In a three-jaw gripper one piece turns 7 mm of piston travel into 4 mm of jaw travel, pushing and pulling with up to 1,200 N. From its face on the jaw side, at mid-stroke: jaws at 90, 210 and 330° have T-slots 7 by 2.6 with 4 mm necks, leaning outward at 30°, outer face at radius 14.98; their noses close in to radius 7.4. The housing guides the piece in an 18 mm bore, where an 18 x 1.5 O-ring in a groove from 10.9 to 12.75 seals the stem, and leaves its arms 7 of width, a radius of 20.5 and, with the jaws shut, 6.6 of height. The piston has an 18.4 pocket with a flat 8.3 from the axis on the 90° side, floor at 18.2, then a 15.2 bore to 20.5, where a 4 mm thick M15 x 1 nut holds it. A fixed 11 mm tube passes through, sealed by an 11 x 1.5 O-ring, and a 13 x 1 ring seals the piston. Quantity: 600 a year, greased.

Hooks and stem are one piece, so no joint can let the three jaws drift apart. It is turned from 16MnCr5, its arms are milled, and it is case-hardened, ground and lapped.

Each arm is a T: a hook 6 wide and 2.56 thick, 0.04 less than its slot, on a 3.4 web with R1.25 fillets at the hub. The head is 6.3 high. Flats at 6.9 let the noses close with 0.5 to spare, and the hub between them keeps three lands that guide it right beside the load. The flats run 0.5 on into the stem, which keeps their corners off the arm roots. A 1 mm chamfer on the hooks finds the slots.

The stem is 17.97. Its thinnest section is the 13.7 relief that holds the piston's O-ring: the closing pull of 1,069 N on 47 mm² is 23 MPa, before the nut's clamping is added. A flat 8.2 from the axis clocks the piston.

The part in FreeCAD (millimetres):

```python
"""Wedge hook. Origin in the face on the jaw side; the stem points to +z.

Constants that end in _Z are heights at mid-stroke above the jaws' outer face, where the fingers sit, 5.8 below the origin."""

import math
import FreeCAD as App
import Part
from FreeCAD import Vector

JAW_ANGLES = (90, 210, 330)
LEAD = 0.3  # lead-in of fits
FIT_PLAY = 0.03  # the clearance of pilots and running fits comes off the shaft
SEAL_LEAD_W, SEAL_LEAD_L = 0.4, 1.5  # 15 degree cones that ease the sliding seals in
TRAVEL = 7
WEDGE_ANGLE = 30  # from the main axis
SLOPE = math.tan(math.radians(WEDGE_ANGLE))
STEM_BORE_D = 18  # the housing's bore; it guides the wedge's hub and stem
BOSS_Z = 19.5
SLIDING_GROOVE_W = 1.85  # for a cord of 1.5
SEAT_R = 20.7
JAW_NOSE_Z = 2.2
SLOT_X = -7.8
SLOT_T = 2.6
WEDGE_Z, WEDGE_H, HUB_FLAT_R = 5.8, 6.3, 6.9  # the hub has a flat for each jaw's nose, and runs in the bore between them
HUB_RUN = 0.5  # the hub's flats run on past the arms, so that their corners lie clear of the arms' roots
HOOK_W, HOOK_PLAY, HOOK_ROOT, WEB_W, WEB_FILLET = 6, 0.04, 0.3, 3.4, 1.25
HOOK_END_R, HOOK_LEAD = 17.6, 1  # the chamfer that finds the slot
HOOK_T = SLOT_T - HOOK_PLAY
HOOK_OUT_R = SEAT_R + SLOT_X + (WEDGE_Z - JAW_NOSE_Z) * SLOPE - HOOK_PLAY / 2 / math.cos(math.radians(WEDGE_ANGLE))  # at the wedge's lower face
HOOK_IN_R = HOOK_OUT_R - HOOK_T / math.cos(math.radians(WEDGE_ANGLE))
STEM_D = STEM_BORE_D - FIT_PLAY
LAND_D = STEM_BORE_D - 2 * FIT_PLAY  # the hub's lands are finish-milled and lapped, as the arms keep a round grinder off them
STEM_HOLE_D, TUBE_GROOVE_D, TUBE_GROOVE_Z = 11.3, 13.6, 19.5
PILOT_D, PILOT_L, RELIEF_D, RELIEF_W = 15.2, 1.1, 13.7, 1.3
STEM_THREAD = 15
CLOCK_R, CLOCK_H, CLOCK_PLAY = 8.2, 1, 0.1  # the flat that clocks the piston
PISTON_Z = BOSS_Z + TRAVEL / 2  # where the piston's pocket opens
NUT_SEAT_H = 3.3
NUT_H = 4
STEM_SHOULDER_Z = PISTON_Z + CLOCK_H
STEM_END_Z = PISTON_Z + NUT_SEAT_H + NUT_H
ORIGIN, Z_AXIS = Vector(0, 0, 0), Vector(0, 0, 1)


def turned(profile):
    """A solid of revolution about z from (radius, z) corners."""
    points = [Vector(r, 0, z) for r, z in profile]
    return Part.Face(Part.makePolygon(points + points[:1])).revolve(ORIGIN, Z_AXIS, 360)


def slanted(radius, z):
    """A plane square to a hook's slope, on its outer face; its y axis points inward."""
    return App.Placement(Vector(radius, 0, z), App.Rotation(Z_AXIS, 90) * App.Rotation(Vector(1, 0, 0), WEDGE_ANGLE))


hole_r, stem_r, pilot_r = STEM_HOLE_D / 2, STEM_D / 2, (PILOT_D - FIT_PLAY) / 2
shoulder, end, groove = STEM_SHOULDER_Z - WEDGE_Z, STEM_END_Z - WEDGE_Z, TUBE_GROOVE_Z - WEDGE_Z
relief, head_r = shoulder + PILOT_L, HOOK_END_R + HOOK_LEAD

# Hub: three guide lands, and between them three flats with the roots of the webs
flat = Part.makeBox(STEM_D, STEM_D, WEDGE_H + 2, Vector(HUB_FLAT_R, -STEM_D / 2, -1))
root = Part.makeBox(HOOK_IN_R, WEB_W, WEDGE_H, Vector(0, -WEB_W / 2, 0))
plan = Part.makeCylinder(LAND_D / 2, WEDGE_H)
for angle in JAW_ANGLES:
    plan = plan.cut(flat.rotated(ORIGIN, Z_AXIS, angle))
plan = plan.multiFuse([root.rotated(ORIGIN, Z_AXIS, angle) for angle in JAW_ANGLES]).removeSplitter()
corners = [
    e for e in plan.Edges
    if abs(e.CenterOfMass.z - WEDGE_H / 2) < 1e-4
    and math.hypot(e.CenterOfMass.x, e.CenterOfMass.y) < HUB_FLAT_R + WEB_FILLET
]
plan = plan.makeFillet(WEB_FILLET, corners)
land_edges = [
    e for e in plan.Edges
    if abs(e.CenterOfMass.z) < 1e-4 and isinstance(e.Curve, Part.Circle) and e.Curve.Radius > HUB_FLAT_R
]
hub = plan.makeChamfer(LEAD, land_edges)

# Slanted hooks, cut off at the head's two faces and its chamfer
hook = Part.makeBox(HOOK_W, HOOK_T, 4 * WEDGE_H, Vector(-HOOK_W / 2, 0, -2 * WEDGE_H))
web = Part.makeBox(WEB_W, HOOK_T + WEDGE_H, 4 * WEDGE_H, Vector(-WEB_W / 2, 0, -2 * WEDGE_H))
arm = hook.fuse(web).removeSplitter()
corners = [
    e for e in arm.Edges
    if abs(e.CenterOfMass.z) < 1e-4
    and abs(e.CenterOfMass.y - HOOK_T) < 1e-4
    and abs(e.CenterOfMass.x) < WEB_W / 2 + HOOK_ROOT
]
arm = arm.makeFillet(HOOK_ROOT, corners)
arm = arm.transformed(slanted(HOOK_OUT_R, 0).toMatrix())
wedge = hub.multiFuse([arm.rotated(ORIGIN, Z_AXIS, angle) for angle in JAW_ANGLES]).removeSplitter()
wedge = wedge.common(turned([(0, 0), (head_r, 0), (head_r, WEDGE_H - HOOK_LEAD), (HOOK_END_R, WEDGE_H), (0, WEDGE_H)]))

# Stem with the seal's lead-in, the piston's pilot, the relief that holds its O-ring, and the nut's thread
stem = turned([
    (0, WEDGE_H), (stem_r, WEDGE_H), (stem_r, shoulder - SEAL_LEAD_L), (stem_r - SEAL_LEAD_W, shoulder),
    (pilot_r, shoulder), (pilot_r, relief), (RELIEF_D / 2, relief), (RELIEF_D / 2, relief + RELIEF_W),
    (STEM_THREAD / 2, relief + RELIEF_W), (STEM_THREAD / 2, end - 0.5), (STEM_THREAD / 2 - 0.5, end), (0, end)])

# The hub's outline runs on into the stem
surround = Part.makeCylinder(head_r, HUB_RUN, Vector(0, 0, WEDGE_H)).cut(plan.translated(Vector(0, 0, WEDGE_H)))
wedge = wedge.fuse(stem.cut(surround)).removeSplitter()

# Passage for the centre tube, with its seal groove
wedge = wedge.cut(turned([
    (0, 0), (hole_r + LEAD, 0), (hole_r, LEAD), (hole_r, groove), (TUBE_GROOVE_D / 2, groove), (TUBE_GROOVE_D / 2, groove + SLIDING_GROOVE_W),
    (hole_r, groove + SLIDING_GROOVE_W), (hole_r, end - LEAD), (hole_r + LEAD, end), (0, end)]))

# Clocking flat; it runs out at 45 degrees so that it passes the stem seal
flat_z = shoulder - CLOCK_H - CLOCK_PLAY
points = [
    Vector(-stem_r, y, z)
    for y, z in ((CLOCK_R, flat_z), (stem_r + 1, flat_z - (stem_r + 1 - CLOCK_R)), (stem_r + 1, relief), (CLOCK_R, relief))
]
wedge = wedge.cut(Part.Face(Part.makePolygon(points + points[:1])).extrude(Vector(2 * stem_r, 0, 0)))

result = wedge.removeSplitter()
Part.show(result)
```
